Under a spraying drone, a pump hangs from the front cross tube of the landing gear and a radar from the rear one, and each needs a clamp piece below the tube and another above it: 4,000 a year. The tube is 12 mm across and drilled upright for M3 screws 12 mm to each side of the middle; the unit's flat pad, tapped M3 at the same places, lies 10 mm below the tube's axis, and the screw heads or a small sensor bear on a face 10 mm above it. The pump with its fittings weighs 0.45 kg, shakes in flight and takes hard landings, all in chemical spray.

Above and below the tube the task is the same, so one shape does both: a block 34 x 15 mm with a round trough, 4 mm deep, for the tube. Glass-filled nylon doesn't corrode against the aluminium tube, and the block falls out of a simple two-part mould with 2 degrees of draft.

It is 8 mm high, while the tube's axis lies 10 mm from its outer face. Two facing blocks therefore stay 4 mm apart, and the screws clamp the tube instead of closing the blocks on each other. Under the tube 4 mm of nylon remain.

The screws run through 3.4 mm holes and through the tube itself. That keeps a shaking pump from turning round the tube or creeping along it, which the clamp's friction alone might not do after a hard landing.

CAD program (build123d, mm):

```python
"""Hanger, as it stands under the tube: its outer face lies on z = 0, and the tube's axis runs along x at z = 10. The one above the tube is turned over."""

from math import radians, tan
from build123d import *

CLEAR = {2.5: 2.9, 3: 3.4, 4: 4.5, 5: 5.5}
BRACE_D = 12
HANGER_SCREW = 12
HANGER_DROP = 10
BASE = (Align.CENTER, Align.CENTER, Align.MIN)


def tand(angle):
    return tan(radians(angle))


def level(z):
    return Plane.XY.offset(z)


def oblong(length, width, radius, at=(0, 0), z=0):
    with BuildSketch(level(z)) as sketch:
        with Locations(at):
            RectangleRounded(length, width, radius)
    return sketch.sketch


def posts(spots, diameter, start, end, draft=0, mode=Mode.ADD):
    """Round bosses from one height to another, narrowing by their draft."""
    tip = diameter / 2 - abs(end - start) * tand(draft)
    with Locations(*[(x, y, min(start, end)) for x, y in spots]):
        if draft:
            Cone(*((diameter / 2, tip) if end > start else (tip, diameter / 2)), abs(end - start), align=BASE, mode=mode)
        else:
            Cylinder(diameter / 2, abs(end - start), align=BASE, mode=mode)


def holes(spots, diameter, start, end, draft=0):
    posts(spots, diameter, start, end, draft, Mode.SUBTRACT)


def cross_hole(at, along, diameter, length):
    with Locations(Plane(at, z_dir=along)):
        Cylinder(diameter / 2, length, mode=Mode.SUBTRACT)


with BuildPart() as part:
    extrude(oblong(2 * HANGER_SCREW + 10, 15, 3), HANGER_DROP - 2, taper=2)
    cross_hole((0, 0, HANGER_DROP), (1, 0, 0), BRACE_D, 60)
    holes([(side * HANGER_SCREW, 0) for side in (1, -1)], CLEAR[3], 0, HANGER_DROP)

result = part.part
```
